Two blast guns can be parked in a wet blast cabinet, each clamped by its nozzle in a collar so that it can also blast hands-free. Design the arm that joins this collar to the front wall. Behind one of the guns the wall has a glove port, so the arm starts to one side.

Datum: the gun's upright axis at the collar's mid-height; x right, y away from the operator, in mm.
- Wall plate: stainless, its face at y −431. The arm meets it at x 100, where the plate is 46 wide and ends 18 lower down.
- Collar: stainless, with a flat side at x 20, from y −30 to 20, and 25 high.
- The collar's clamping knob, 40 across, points at the operator and ends at y −66. Gloved fingers must get round it.
- Recoil: an estimated 30 N upward on the gun's axis.
- Surroundings: water and rebounding glass bead.

Both arms are alike; 80 a year.

A single bent bar reaches the collar from the side and leaves its front to the hand. It is 304 round bar, 20 mm thick, with one 90° bend and a weld at each end. A round section needs no setting up to a particular side and has no ledge for bead.

From the plate it runs straight back at x 100, turns on a 40 mm radius and meets the collar's flat side square on. Its near edge passes the knob 70 mm away, enough for a gloved hand. The collar is 25 mm high, so the 20 mm bar leaves a margin for the weld above and below.

The recoil bends the bar most at the plate: 30 N x 431 mm / 785 mm³ = 16 MPa. Stiffness decides the thickness. Bending lets the gun rise by 30 x 431³ / (3 x 193,000 x 7,854) = 0.5 mm. The gun also sits 100 mm to the side of the long leg, so the bar twists, which adds 30 x 100² x 431 / (75,000 x 15,708) = 0.1 mm. A 12 mm bar would give about 5 mm in all, and the jet would wander.

The model, in FreeCAD:

```python
"""Gun holder."""

import FreeCAD as App
import Part
from FreeCAD import Vector

SHEET = 3
GUN_Y = 440
HOLDER_X, HOLDER_D, HOLDER_R = 100, 20, 40  # a round arm, from the wall between two glove ports round to the gun
HOLDER_FOOT_T = 6
GUN_COLLAR_W = 40

foot_y = SHEET + HOLDER_FOOT_T - GUN_Y
bend_centre = Vector(HOLDER_X - HOLDER_R, -HOLDER_R, 0)

# from the wall to the bend
leg = Part.makeCylinder(HOLDER_D / 2, -HOLDER_R - foot_y, Vector(HOLDER_X, foot_y, 0), Vector(0, 1, 0))

# a quarter turn towards the gun
section = Part.Face(Part.Wire(Part.makeCircle(HOLDER_D / 2, Vector(HOLDER_X, -HOLDER_R, 0), Vector(0, 1, 0))))
bend = section.revolve(bend_centre, Vector(0, 0, 1), 90)

# from the bend to the gun's collar
end = Part.makeCylinder(HOLDER_D / 2, bend_centre.x - GUN_COLLAR_W / 2, Vector(GUN_COLLAR_W / 2, 0, 0), Vector(1, 0, 0))

arm = leg.multiFuse([bend, end]).removeSplitter()

result = arm
Part.show(result)
```
